A high-pressure sample valve is switched by turning its plastic rotor seal through 60 degrees, and this shaft carries the turn from a geared motor giving up to 3 N m; 1,500 are needed a year, and solvent may seep onto it. Along the axis from the valve body's rear face, the motor's 8 mm shaft reaches 13 mm in, with a flat 0.5 mm deep; the body's bore is 12 mm, a thrust bearing of 12.05 bore and 26 outside lies between 19.5 and 23.5 mm and pushes the shaft forward under spring load, and the 22 mm rotor seal sits at 28.7 mm on two 2.5 mm pins, 8 mm either side of the axis and square to the flat's direction. An M3 screw standing out radially at 5 mm, in line with the flat, meets the body's stops at each end of the turn.

Three jobs meet here: torque, thrust and angle. The shaft is turned from 316, which bears the solvents, and its D-shaped socket is broached.

For torque, the 8.05 mm socket takes the motor shaft over 11.5 mm. Outside it the shaft is 11.95 mm, to run in the 12 mm bore, which leaves 1.95 mm of wall. At 3 N m the torsion there is about 11 MPa, before the notch effect of the cross hole. A 7 mm bore continues beyond the socket and gives the broach room to run out.

For thrust, a head 22 mm across and 5.2 mm thick rests on the bearing and backs the whole rotor seal. The pins are pressed into 2.48 mm holes through it; each passes on 3000 / 16 = 188 N.

For angle, the M3 hole opens onto the motor shaft's flat. One long screw can therefore clamp the shaft and serve as the stop, so no play lies between motor and stop.

CAD program (OpenSCAD, mm):

```openscad
// Injector shaft.

$fn = 96;

SHAFT_HEAD = 23.5;
ROTOR_Z = 28.7;
STOP_Z = 5;
ROTOR_PINS = [[0, -8], [0, 8]];
ROTOR_PIN_D = 2.5;
VALVE_SHAFT = 8;
VALVE_SOCKET = [1, 13.5];
broached = true;
eps = 0.01;

// Revolves [diameter, z] points about z.
module turned(profile) {
    rotate_extrude()
        polygon([for (p = profile) [p[0] / 2, p[1]]]);
}

// A D shaft or D bore, with a flat 0.5 deep toward +x.
module flatted(d, depth) {
    linear_extrude(depth)
        difference() {
            circle(d = d);
            translate([d / 2 - 0.5, -d / 2])
                square(d);
        }
}

difference() {
    turned([
        [0, 1.5], [11, 1.5], [11.95, 2], [11.95, SHAFT_HEAD],
        [22, SHAFT_HEAD], [22, ROTOR_Z], [0, ROTOR_Z]
    ]);

    cylinder(d = VALVE_SHAFT - 1, h = 18);
    if (broached)
        flatted(VALVE_SHAFT + 0.05, VALVE_SOCKET[1]);

    translate([0, 0, STOP_Z])
        rotate([0, 90, 0])
            cylinder(d = 3, h = 7);

    for (p = ROTOR_PINS)
        translate([p[0], p[1], SHAFT_HEAD - eps])
            cylinder(d = ROTOR_PIN_D - 0.02, h = ROTOR_Z - SHAFT_HEAD + 2 * eps);
}
```
